Each shock of a small model crawler needs its moving inner member: it takes the spring's push and passes it to the lower ball cup.

- Barrel: bore 3.5 mm, closed at the lower end by a guide 1 mm thick with a 1.7 mm hole.
- Spring: 3 mm outside diameter, inside the barrel, pressing on the member's upper end.
- Cup: M1.6 thread, 3.2 mm engaged. Its end meets the barrel at full compression.
- Stroke: 8.7 mm from there to full extension, where the member must stop against the guide.
- Load: up to 1.4 N from the spring; 3 N in tension if the car is lifted by one wheel.
- It runs dry, with some dust.
- 1,200 a year.

The stop, the spring seat and the rod can be one turned piece, which saves a joint that could work loose. Brass C360 cuts cleanly at this size and slides well in an aluminium barrel.

- The piston is 3.35 mm across and 1 mm thick. It has 0.15 mm of play in the bore, and it can't pass the 1.7 mm guide, so it ends the extension.
- The rod is 1.6 mm throughout: 0.1 mm free in the guide, and the right size for the cup's thread without a step.
- Length follows from the stack: 1 (piston) + 1 (guide) + 8.7 (stroke) + 3.2 (in the cup) = 13.9 mm.
- The flat crown carries the whole end of the 3 mm spring.
- Lifting the car puts about 3 MPa on the thread's core, so strength decides nothing here. A 0.2 mm chamfer starts the thread in the cup.

CAD program (CadQuery, mm):

```python
"""Shock rod. Piston and rod in one; z runs down from the piston's crown."""

import cadquery as cq

M16 = 1.6
CUP_THREAD = 3.2
SHOCK_GUIDE = 1
SHOCK_STROKE = 8.7
PISTON_D = 3.35
PISTON_T = 1

SHOCK_ROD_L = PISTON_T + SHOCK_GUIDE + SHOCK_STROKE + CUP_THREAD

r = M16 / 2
rod = (
    cq.Workplane("XZ")
    .polyline([
        (0, 0),
        (PISTON_D / 2, 0),
        (PISTON_D / 2, PISTON_T),
        (r, PISTON_T),
        (r, SHOCK_ROD_L - 0.2),
        (r - 0.2, SHOCK_ROD_L),
        (0, SHOCK_ROD_L),
    ])
    .close()
    .revolve(360, (0, 0), (0, 1))
)

result = rod
```
